A crop-spraying drone stands on bent tube legs, and this piece joins its front left leg to the front frame member; 40,000 are needed a year. Measured from the centre of the leg's top end, the 28.575 × 1.6 mm aluminium tube runs down, leaning 10.5° forward and 7.7° outward, with 5.5 mm holes across the aircraft 16 and 38 mm down it, while the member's flat underside lies 9 mm above, falls 1° toward the tail, begins 10 mm behind, and has M5 threads 31 and 57 mm behind at 18 mm inboard, and 53 mm behind at 17 mm outboard. A hard landing pushes up with 1,350 N at a foot 50 mm behind, 58 mm outboard and 450 mm below; a brace lower down takes the legs' sideways spread, and everything is hosed down daily.

The leg stands ahead of the member, so the piece is a sleeve with a flange that reaches back. The flange extends about 70 mm behind the leg. Seen from the side, the foot's force then rises beneath it and presses it against the member, instead of prising at the screws.

With a leaning sleeve, a flat seat and 40,000 a year, die-cast A380 fits; only the holes are drilled. The sleeve reaches 48 mm down the leg. Its bore tapers by half a degree a side for the core, from 29.6 mm at the mouth to 28.65 mm at the tube's end, where it locates the leg. Two M5 cross bolts carry the push, at 1,350 / (4 × 5 × 1.6) = 42 MPa on the tube's wall. The sleeve's own wall grows from 2.5 mm at the mouth to 3.8 mm at the tube's end.

The flange is 5 mm thick, and a gusset, 5 mm thick at its root, ties it to the sleeve against fore-and-aft bending.

A roof 3 mm thick, flush with the seat, closes the bore. Most of the bore's top lies ahead of the member, so without the roof the daily hosing would run into the leg, whose bends hold the water. The roof clears the tube's end by 3 mm. The same tube ends in the rear left leg, where the socket's top lies open behind the rear member, so that socket's designer is asked for a 3 mm roof too.

The model, in build123d:

```python
"""Front leg socket left.

The origin is the centre of the leg's top end; z runs down along the leg, x outward and y forward.
"""

from math import acos, cos, radians, sin, tan
from build123d import *

CLEAR = {2: 2.4, 2.5: 2.9, 3: 3.4, 4: 4.5, 5: 5.5, 6: 6.6, 8: 8.4}
MEMBERS = {"front": dict(web=-365, mouth=-281, opens=1, z=505, lean=1), "rear": dict(web=235, mouth=164, opens=-1, z=610, lean=0)}
MEMBER_HALF = 46
LEG_D = 28.575
LEG_LEAN = 7.7
FOOT_X = 230
FOOT_R = 19.5
HOOP = [(-374, 436), (-432, 122), (-392, 0), (-281, 0), (-160, 85), (160, 85), (281, 0), (424, 0), (242, 542)]
LEG_BOLTS, SOCKET_DEPTH, SOCKET_FLANGE, SOCKET_ROOF = (16, 38), 48, 5, 3
SOCKET_BOLTS = [(-18, 22), (-18, 48), (17, 44)]  # from the leg across, from the web inward
CUT, KEEP = Mode.SUBTRACT, Mode.INTERSECT
X, Y, Z = Vector(1, 0, 0), Vector(0, 1, 0), Vector(0, 0, 1)


def outline(*corners):
    """A sketch through corners (x, y) or (x, y, radius)."""
    points, spans = [Vector(*c[:2]) for c in corners], []
    for k, corner in enumerate(corners):
        p = points[k]
        if len(corner) < 3 or not corner[2]:
            spans.append((p, None, p))
            continue
        u, v = (points[k - 1] - p).normalized(), (points[(k + 1) % len(points)] - p).normalized()
        half = acos(u.dot(v)) / 2
        reach, crown = corner[2] / tan(half), corner[2] * (1 / sin(half) - 1)
        spans.append((p + u * reach, p + (u + v).normalized() * crown, p + v * reach))
    edges = []
    for (start, middle, end), following in zip(spans, spans[1:] + spans[:1]):
        if middle is not None:
            edges.append(Edge.make_three_point_arc(start, middle, end))
        if (following[0] - end).length > 1e-6:
            edges.append(Edge.make_line(end, following[0]))
    return Face(Wire(edges))


def oblong_corners(length, width, radius=0, at=(0, 0)):
    return [(at[0] + i * length / 2, at[1] + j * width / 2, radius) for i, j in ((1, 1), (-1, 1), (-1, -1), (1, -1))]


def oblong(length, width, radius=0, at=(0, 0)):
    return outline(*oblong_corners(length, width, radius, at))


def disc(d, at=(0, 0)):
    return Face(Wire.make_circle(d / 2, Plane((at[0], at[1], 0))))


def prism(sketch, z0, z1, draft=0.0, on=Plane.XY):
    """The sketch at z0, extruded to z1 and narrowing by the draft."""
    way = Z if z1 > z0 else -Z
    solid = Solid.extrude(Pos(0, 0, z0) * sketch, Z * (z1 - z0))
    if draft:
        flanks = [f for f in solid.faces() if abs(f.normal_at().Z) < 0.5]
        solid = solid.draft(flanks, Plane((0, 0, z0), z_dir=way), draft)
    return on * solid


def pad(sketch, z0, z1, draft=0.0, on=Plane.XY, mode=Mode.ADD):
    add(prism(sketch, z0, z1, draft, on), mode=mode)


def pocket(sketch, z0, z1, draft=0.0, on=Plane.XY):
    pad(sketch, z0, z1, draft, on, CUT)


def round_body(*corners, on=Plane.XY):
    """Corners (r, z) revolved about z."""
    return on * Solid.revolve(Plane.XZ * outline(*corners), 360, Axis.Z)


def spin(*corners, on=Plane.XY, mode=Mode.ADD):
    add(round_body(*corners, on=on), mode=mode)


def beyond(point, normal, size=2400):
    """All that lies on the far side of a plane."""
    return prism(oblong(size, size), 0, size, on=Plane(point, z_dir=normal))


def drilled(at, along, d, depth, **more):
    return dict(at=list(Vector(at)), along=list(Vector(along).normalized()), d=d, depth=depth, **more)


def drill(holes):
    """Holes as drill, tap, reamer and countersink leave them."""
    for h in holes:
        r, deep, on = h.get("ream", h["d"]) / 2, h["depth"], Plane(h["at"], z_dir=h["along"])
        mouth = [(h["tap"] / 2, -1), (h["tap"] / 2, h["tap_depth"]), (r, h["tap_depth"])] if "tap" in h else [(r, -1)]
        spin((0, -1), *mouth, (r, deep), (0, deep + 0.3 * h["d"]), on=on, mode=CUT)
        if sink := h.get("countersink"):
            spin((0, -0.2), (sink / 2 + 0.2, -0.2), (0, sink / 2), on=on, mode=CUT)


def point(frame, *xyz):
    return (frame * Pos(*xyz)).position


def way(frame, *xyz):
    return point(frame, *xyz) - frame.position


def frame_at(at, z_dir, x_dir=None):
    return Plane(at, x_dir=x_dir, z_dir=z_dir).location


def hoop_frame(side=1):
    return frame_at((side * FOOT_X, 0, FOOT_R), (cos(radians(LEG_LEAN)), 0, side * sin(radians(LEG_LEAN))), Y)


def leg_line(end, side=1):
    """The top of a leg and the corner below it."""
    return [point(hoop_frame(side), *corner) for corner in (HOOP[:2] if end == "front" else HOOP[:-3:-1])]


def leg_frame(end, side=1):
    """On the top of a leg: z down along it, x outward."""
    top, knee = leg_line(end, side)
    return frame_at(top, knee - top, way(hoop_frame(side), Z) * side)


def member_face(end, up):
    """A frame member's top (1) or underside (-1)."""
    m = MEMBERS[end]
    return (0, m["mouth"], m["z"] + up * MEMBER_HALF), (0, -m["opens"] * tan(radians(1)), up)


def onto(facet, start, along):
    """Where a line meets a facet."""
    p, n = Vector(facet[0]), Vector(facet[1])
    return Vector(start) + along * ((p - Vector(start)).dot(n) / along.dot(n))


def normal(facet):
    return Vector(facet[1]).normalized()


def shifted(facet, by):
    return Vector(facet[0]) + normal(facet) * by, facet[1]


def socket_bolts(end, side):
    m, x = MEMBERS[end], leg_line(end)[0].X
    return [onto(member_face(end, -1), (side * (x + across), m["web"] + m["opens"] * inward, 0), Z) for across, inward in SOCKET_BOLTS]


SOCKET_R = LEG_D / 2 + 4.2


def socket_seat(end, side):
    """The member's underside, in the leg's frame."""
    local, (at, out) = leg_frame(end, side).inverse(), member_face(end, -1)
    return point(local, at), way(local, out)


def socket_flank(down):
    return SOCKET_R - (down + 20) * tan(radians(1))


def socket_holes(end, side):
    local, out = leg_frame(end, side).inverse(), normal(socket_seat(end, side))
    return [*[drilled(point(local, at), out, CLEAR[5], SOCKET_FLANGE + 1) for at in socket_bolts(end, side)],
            *[drilled((socket_flank(down), 0, down), -X, CLEAR[5], 2 * SOCKET_R) for down in LEG_BOLTS]]


raw = False
end = "front"
side = 1
raw = raw

seat = socket_seat(end, side)
inward = -side * MEMBERS[end]["opens"]  # the way along y in which the member lies
with BuildPart() as part:
    pad(outline((21, -inward * 21, 19), (34, inward * 44, 6), (34, inward * 68, 6), (-30, inward * 70, 6), (-30, inward * 24, 6), (-21, -inward * 21, 19)), -40, 40, 0.6)
    add(beyond(*shifted(seat, SOCKET_FLANGE)), mode=CUT)
    pad(disc(2 * SOCKET_R), -20, SOCKET_DEPTH, 1)
    gusset = prism(oblong(6, 62, 0, (0, inward * 31)), -30, SOCKET_DEPTH, 1)
    foot = onto(shifted(seat, SOCKET_FLANGE), (0, inward * 58, 0), Z)
    add(gusset.cut(beyond(foot, (0, inward * (40 - foot.Z), 42))))
    add(beyond(*seat), mode=KEEP)
    bore = prism(disc(LEG_D + 1), SOCKET_DEPTH, -30, 0.55)
    add(bore.intersect(beyond(*shifted(seat, SOCKET_ROOF))), mode=CUT)  # it ends under a roof that keeps water out of the leg
    if not raw:
        drill(socket_holes(end, side))

result = part.part
```
